- Right-hand upright of a fixed lifting mast; a fork carriage rolls in it.
- Datum: the upright's front face, the truck's centre line, the floor.
- Stands on a leg 72 mm up; the mast ends at 1,995 mm.
- Two carriage rollers, 89 mm across, run 60 mm behind the front face, their treads 241 to 291 mm off centre. They stand 300 mm apart and press fore and aft with 17 kN each, in opposite directions. Side rollers reach 294 mm off centre.
- The carriage's cheek reaches 235 mm off centre; the body's side plate begins at 332 mm. The carriage's back plate begins 130 mm behind the front face.
- M6 screws: window guard in front, 262 mm off centre, at heights 1,258 and 1,550; sensor head from outside, 40 and 112.5 mm back, at 1,735 and 1,980; end cap on top, 7.5 and 112.5 mm back, 275 mm off centre.
- 300 a year.

The upright is both beam and roller track, which a rolled channel gives without machining. S355 mast channel, 120 x 70 with 15 mm walls, leaves 90 mm between its flanges: 1 mm of play for the 89 mm rollers. Its web's inner face lies 295 mm off centre, 1 mm beyond the side rollers, and the flanges end 5 mm short of the cheek.

The roller pair puts 17 kN x 300 mm = 5.1 kN m into the section. With 112,000 mm³ of section modulus that is 45 MPa.

The channel is sawn to 1,923 mm, then drilled and tapped M6. The guard's threads pass through the front flange, and the head's front pair through the web. The head's rear pair enters the rear flange edgeways, so those are blind, 12 mm deep, and stay off the roller track. Two blind threads in the top end hold the cap that keeps the carriage in.

The part in OpenSCAD (millimetres):

```openscad
// Right column.
// Its origin lies on the floor, under the middle of the web's outer face.

$fn = 96;
eps = 0.01;

// Rotations that point z that way
DOWN = [180, 0, 0];
AFT = [0, 90, 0];
LEFT = [-90, 0, 0];

SIDES = [1, -1];
SCREW_D = 6;
PITCH = 1;
BACK = 375;
MAST_X = 255;
MAST_DEPTH = 120;
MAST_HALF = 310;
MAST_TOP = 1995;
COLUMN_W = 70;
COLUMN_T = 15;
TRACK_X = MAST_X + MAST_DEPTH / 2;
CAP_SCREW_Y = 275;
GUARD_SCREW_Y = 262;
GUARD_SCREW_Z = [1258, 1550];
LEG_Z = 22;
LEG_H = 50;
LEG_TOP = LEG_Z + LEG_H;
HEAD_SCREW_X = [295, BACK - COLUMN_T / 2];
HEAD_SCREW_Z = [1735, 1980];

// Round holes that start at the points.
module holes(points, way, d, depth) {
    for (p = points)
        translate(p) rotate(way)
            translate([0, 0, -eps]) cylinder(d = d, h = depth + eps);
}

// Blind threads, with the tap drill three pitches deeper.
module blind_taps(points, way, d, depth) {
    holes(points, way, d, depth);
    holes(points, way, d - PITCH, depth + 3 * PITCH);
}

module column_profile() {
    difference() {
        translate([-MAST_DEPTH / 2, 0])
            square([MAST_DEPTH, COLUMN_W]);
        translate([-MAST_DEPTH / 2 + COLUMN_T, COLUMN_T])
            square([MAST_DEPTH - 2 * COLUMN_T, COLUMN_W]);
    }
}

module right_column() {
    difference() {
        translate([0, 0, LEG_TOP])
            linear_extrude(height = MAST_TOP - LEG_TOP) column_profile();

        // Guard screws, through the front flange
        holes([for (z = GUARD_SCREW_Z) [-MAST_DEPTH / 2, MAST_HALF - GUARD_SCREW_Y, z]],
              AFT, SCREW_D, COLUMN_T + eps);

        // Head screws, through the web and into the back flange
        holes([for (z = HEAD_SCREW_Z) [HEAD_SCREW_X[0] - TRACK_X, 0, z]],
              LEFT, SCREW_D, COLUMN_T + eps);
        blind_taps([for (z = HEAD_SCREW_Z) [HEAD_SCREW_X[1] - TRACK_X, 0, z]],
                   LEFT, SCREW_D, 12);

        // Cap screws, into the top of both flanges
        blind_taps([for (s = SIDES) [s * (MAST_DEPTH - COLUMN_T) / 2, MAST_HALF - CAP_SCREW_Y, MAST_TOP]],
                   DOWN, SCREW_D, 14);
    }
}

right_column();
```
